A small bench stand holds a 2 kg instrument body in two upright plates. This part braces an upright plate against the stand's base; each plate has two.

- Datum: the corner where the plate's face meets the base's top. The two are square to each other.
- Base and plates are acrylic. The base is 5 mm thick and its top lies 13 mm over the bench.
- The base has a slot for this part, 8.3 mm long (away from the plate) and 5.3 mm wide, centred 8 mm from the plate's face.
- The plate's face is flat for at least 80 mm above the base.
- Load: a knock of 5 N, square to the plate and 113 mm above the base, shared by two braces.
- It must locate itself for assembly, and help the stand to rest on the bench.
- Dry laboratory air, with splashes of water.
- Eight a year.

A flat brace is enough, so I cut it by laser from 5 mm acrylic sheet, which fits the 5.3 mm slot and cements to an acrylic stand.

The bending moment is largest at the base, so the brace is 16 mm long there and tapers to 7 mm at its top, 50 mm up. Half of the 5 N at 113 mm gives 283 N mm; on a section 5 by 16 mm that is 1.3 MPa. Even at the 7 mm top it stays under 4 MPa, very little for acrylic.

An 8 mm tab in the middle of the foot drops into the slot with 0.3 mm of play and sets the position while the cement cures. The shoulders, 4 mm on either side, sit on the base. I make the tab 13 mm long instead of the base's 5, so that it goes on down to the bench and serves as a foot. The free top corner is rounded to 1.5 mm.

The model, in build123d:

```python
"""Gusset."""

from build123d import *

SHEET = 5
CORNER = 1.5
STAND_Z = 8
GUSSET_H = 50
GUSSET_FOOT = 16
GUSSET_TOP = 7
TAB = 8

with BuildPart() as part:
    with BuildSketch() as plate:
        Polygon((-GUSSET_FOOT, 0), (0, 0), (0, GUSSET_H), (-GUSSET_TOP, GUSSET_H), align=None)
        fillet(plate.vertices().group_by(Axis.Y)[-1].sort_by(Axis.X)[0], CORNER)
        with Locations((-GUSSET_FOOT / 2, 0)):
            Rectangle(TAB, SHEET + STAND_Z, align=(Align.CENTER, Align.MAX))
    extrude(amount=SHEET)

result = part.part
```
